Operators want to watch the wafer robot through the asher's deck, but mustn't reach it. Design the pane that shuts the viewing window.

The deck is 3 mm aluminium, painted and earthed. From the window's front right corner, x to the right and y to the rear, the window's corners are (0, 0), (0, 152), (−224, 152) and (−117, 0). Other deck parts stand 24 mm outside the window on all four sides.

The robot's highest point passes 8.5 mm below the deck's top face, and bare wafers travel just under it. Static charge would draw particles towards them.

Someone may lean a hand on the middle, 200 N. The pane comes off only with a tool. It is wiped regularly and stays at room temperature. We build 24 machines a year.

The pane must be clear, tough and unable to hold a charge above bare wafers. I chose smoked static-dissipative polycarbonate, 5 mm thick. It is milled from sheet, as a laser would scorch the edges.

Clear sheet of this kind conducts in its coated faces, and sheds its charge only to earth. The screw heads earth the upper face, but on the deck's paint the lower one, toward the wafers, could still hold a charge. So I ask the deck's designer to mask the deck in painting under the whole pane and 2 mm beyond its edge, about 20 mm all round the window. The lower face then lies on bare, earthed metal, and the paint's edge can't hold it off.

It lies on the deck and overlaps the window by 18 mm all round, which leaves about 6 mm to the neighbouring parts. Four M4 × 8 button screws in 4.5 mm holes hold it near the corners. They pass the pane and use the full 3 mm of the deck for their thread.

For the leaning hand I take a strip 150 mm wide across the 152 mm opening. The moment is 200 × 152 / 4 = 7600 N mm, and the modulus 150 × 5² / 6 = 625 mm³. That gives 12 MPa, low for polycarbonate. The strip sags about 4 mm, so the robot still passes.

The upper outer edge has a 1 mm chamfer for wiping hands.

CAD program (OpenSCAD, mm):

```openscad
// Robot cover.

$fn = 96;

eps = 0.01;

// x, y and corner radius
ROBOT_COVER = [[-148, 226, 6], [-3, 226, 6], [-3, 414, 6], [-280, 414, 6]];
ROBOT_COVER_T = 5;
ROBOT_COVER_CHAMFER = 1;

// M4 button head screws
CLEARANCE = 4.5;
SCREW_LENGTH = 8;
ROBOT_COVER_SCREWS = [[-143, 235], [-12, 235], [-12, 405], [-258, 405]];

function xy(c) = [c[0], c[1]];
function unit(v) = v / norm(v);

// Centre of the arc that rounds corner i of a convex outline.
function arc_centre(corners, i) =
    let (n = len(corners),
         p = xy(corners[i]),
         u = unit(xy(corners[(i + n - 1) % n]) - p),
         v = unit(xy(corners[(i + 1) % n]) - p))
    p + (u + v) * corners[i][2] / abs(u[0] * v[1] - u[1] * v[0]);

// A convex plate with rounded corners and a chamfer around its top.
module plate(corners, t, c) {
    hull()
        for (i = [0 : len(corners) - 1])
            translate(arc_centre(corners, i)) {
                r = corners[i][2];
                cylinder(r = r, h = t - c);
                translate([0, 0, t - c])
                    cylinder(r1 = r, r2 = r - c, h = c);
            }
}

// Clearance holes for the screws, down from z.
module clear(places, z) {
    for (p = places)
        translate([p[0], p[1], z - SCREW_LENGTH])
            cylinder(d = CLEARANCE, h = SCREW_LENGTH + eps);
}

// A smoked pane shuts the deck over the robot.
// The deck must be masked in painting under it and 2 mm beyond, so that bare metal earths its lower face.
// The window's front right corner is at x = -21, y = 244; z = 0 is the deck's top face.
module robot_cover() {
    difference() {
        plate(ROBOT_COVER, ROBOT_COVER_T, ROBOT_COVER_CHAMFER);
        clear(ROBOT_COVER_SCREWS, ROBOT_COVER_T);
    }
}

robot_cover();
```
